The electronics of our vacuum gauge need a round cover, open at both ends, between a divider below and a top plate above. Heights are from the divider's flat top face.

The divider has a shelf 77 mm across and 2 mm high. On it, round a 74.6 mm rim, lies an O-ring of 1.5 mm cord, which is to press the cover up against the top plate. At the rear a key 2.8 mm wide and 2 mm high reaches 39.7 mm from the axis and must stop the cover turning.

The control board is 74 mm across and lies 7.4 to 9 mm up. The top plate is 76.8 mm across and 2 mm thick, with its underside 26 mm up. It is screwed to columns of its own, whose height varies a little, and the cover must never hold it off them.

People lean on the cover with 200 N sideways. It must stay within a 100 mm circle, in a room at 10 to 40 °C. Make 1,500 a year.

The cover has to fill the space between divider and plate without being gripped by both. It is 26.5 mm high and hangs 0.5 mm clear of the divider, and that seam takes up the columns' variation.

It is turned from aluminium 6061-T6, 80 mm outside and 75 mm inside, which clears the board by 0.5 mm. Near the lower end the bore opens in a cone from 75 to 78 mm. This squeezes the O-ring about 20%, and because the cone leans inward as it rises, the ring pushes the cover up.

At the top a recess 77.3 mm across and 1 mm deep centres the plate, whose edge holds the cover down. A milled notch, 3 mm wide and 2 mm high, takes the key.

Treated as a ring pinched across by 200 N, the wall bends with 0.318 × 200 × 38.75 = 2,460 N mm. Counting only the 20.5 mm of full 2.5 mm wall, that is 115 MPa, which the alloy bears easily. The cover is powder coated.

CAD program (CadQuery, mm):

```python
"""Upper cover. z = 0 is its lower end, 0.5 above the divider's top face."""

import cadquery as cq

EDGE = 0.3  # the outer lower edge is chamfered by half of this
BODY_D = 80
SHELF_H = 2
COVER_H = 26.5
COVER_BORE = 75
COVER_ROUND = 1.2
MOUTH_D, MOUTH_L, CONE_END = 78, 0.9, 5  # the cone squeezes the O-ring 20%, which lifts the cover against the top plate
KEY_W = 3
REBATE_D, REBATE_H = 77.3, 1


def section(*corners):
    """Half section of a round piece, from (diameter, height) corners."""
    return cq.Workplane("XZ").polyline([(d / 2, z) for d, z in corners]).close()


outer_rim = cq.selectors.RadiusNthSelector(-1)

cover = (
    section((MOUTH_D, 0), (BODY_D, 0), (BODY_D, COVER_H), (COVER_BORE, COVER_H), (COVER_BORE, CONE_END), (MOUTH_D, MOUTH_L))
    .revolve(360, (0, 0, 0), (0, 1, 0))
    .faces(">Z").workplane(origin=(0, 0, COVER_H)).hole(REBATE_D, REBATE_H)
    .faces(">Z").edges(outer_rim).fillet(COVER_ROUND)
    .faces("<Z").edges(outer_rim).chamfer(EDGE / 2)
)
keyway = cq.Workplane("XY").rect(KEY_W, BODY_D, centered=(True, False)).extrude(SHELF_H)

result = cover.cut(keyway)
```
